A walking robot's knee servo hangs with its long end down, and its case is the upper part of the lower leg. The part wanted here carries on from the case to the foot.

Measured down from the knee axis:
- The case's end is flat, 20 mm wide, at 30 mm.
- A lug 2.5 mm thick stands out from that end to 37 mm. It has two 4.4 mm holes at 34 mm, 5 mm each side of the centreline, placed only to ±0.5 mm. The part goes on the lug's face toward the servo's back.
- The foot is a push-on rubber cap, 10 mm long, with a 4 mm bore 7 mm deep. Its sole is at 113 mm and its centre 7.5 mm outward of the centreline.

Loads at the foot, one at a time: 17 N upward, 6.6 N along the knee axis, 4.8 N in or out. The foot's height and angle must not depend on the lug's holes. Yearly need: six.

A flat part can reach both the lug and the foot, so I laser-cut it from 5 mm aluminium 5052-H32 plate. The thickness comes from the foot: its peg needs a 4.8 mm barb to grip a 4 mm bore, and that is turned from a stub on the same piece. The peg is 4.2 mm across and 6.5 mm long.

The bar is 8 mm wide. The force along the knee axis bends it the thin way: 6.6 N x 74 mm on 33 mm³ gives 15 MPa at the neck, where a 3 mm radius joins the flag.

The flag is 9 mm high and covers the lug. Its top edge is pushed home against the case's end, which alone sets height and angle. Two 3.4 mm holes, drilled from that edge, take M3 screws that only clamp. The holes in lug and flag leave them enough play for the lug's scatter. At 300 N each and a friction of 0.25, they hold 0.75 N m, against 4.8 N x 79 mm = 0.38.

The part in CadQuery (millimetres):

```python
"""Shin. A flat bar with a flag for the servo's lug at its top and a barbed peg for the foot at its end."""

import cadquery as cq

SHANK = 113  # knee axis to sole
SERVO_L = 40
SERVO_W = 20
SERVO_NEAR = 10  # output axis to the short end
SERVO_FAR = SERVO_L - SERVO_NEAR
SERVO_MID = SERVO_FAR - SERVO_L / 2
LUG_PITCH = 48
LUG_ACROSS = 10
M3_CLEAR = 3.4
LEAD_IN = 0.3
SHIN_W, SHIN_T = 8, 5  # the bar; thick enough for the barb to be turned from it
SHIN_OUT = 7.5  # knee axis to the shin's middle
FLAG_H, FLAG_CORNER, NECK_R = 9, 2, 3  # the flag lies behind the lug; its edge is pushed home on the case's end, which alone sets its height and angle
PEG_D, PEG_L, BARB_D, BARB_L, BARB_LAND = 4.2, 6.5, 4.8, 2.5, 0.5
FOOT_H = 10
FOOT_BORE = 4
LUG_X = SERVO_MID + LUG_PITCH / 2
SHIN_END = SHANK - FOOT_H


def shin_outline():
    """Flag and bar down to the foot's shoulder: x runs outward, y down from the knee axis."""
    inner, outer, neck = SHIN_OUT - SHIN_W / 2, SHIN_OUT + SHIN_W / 2, SERVO_FAR + FLAG_H
    return (
        cq.Sketch()
        .polygon([
            (-SERVO_W / 2, SERVO_FAR),
            (outer, SERVO_FAR),
            (outer, SHIN_END),
            (inner, SHIN_END),
            (inner, neck),
            (-SERVO_W / 2, neck),
            (-SERVO_W / 2, SERVO_FAR),
        ])
        .vertices("<X or <Y")
        .fillet(FLAG_CORNER)
        .reset()
        .vertices(cq.selectors.NearestToPointSelector((inner, neck, 0)))
        .fillet(NECK_R)
        .reset()
    )


shin = (
    cq.Workplane("XY")
    .placeSketch(shin_outline())
    .extrude(SHIN_T)
    .faces(">Z")
    .workplane(origin=(0, LUG_X, 0))
    .rarray(LUG_ACROSS, 1, 2, 1)
    .hole(M3_CLEAR)
    .faces("<Z")
    .edges(cq.selectors.RadiusNthSelector(0))
    .chamfer(LEAD_IN)  # leads the screw in
)

barb = PEG_L - BARB_L
peg = (
    cq.Workplane("XY", origin=(SHIN_OUT, SHIN_END, SHIN_T / 2))
    .polyline([
        (0, 0),
        (PEG_D / 2, 0),
        (PEG_D / 2, barb),
        (BARB_D / 2, barb),
        (BARB_D / 2, barb + BARB_LAND),
        (FOOT_BORE / 2 - LEAD_IN, PEG_L),
        (0, PEG_L),
    ])
    .close()
    .revolve(360, (0, 0, 0), (0, 1, 0))
)

result = shin.union(peg)
```
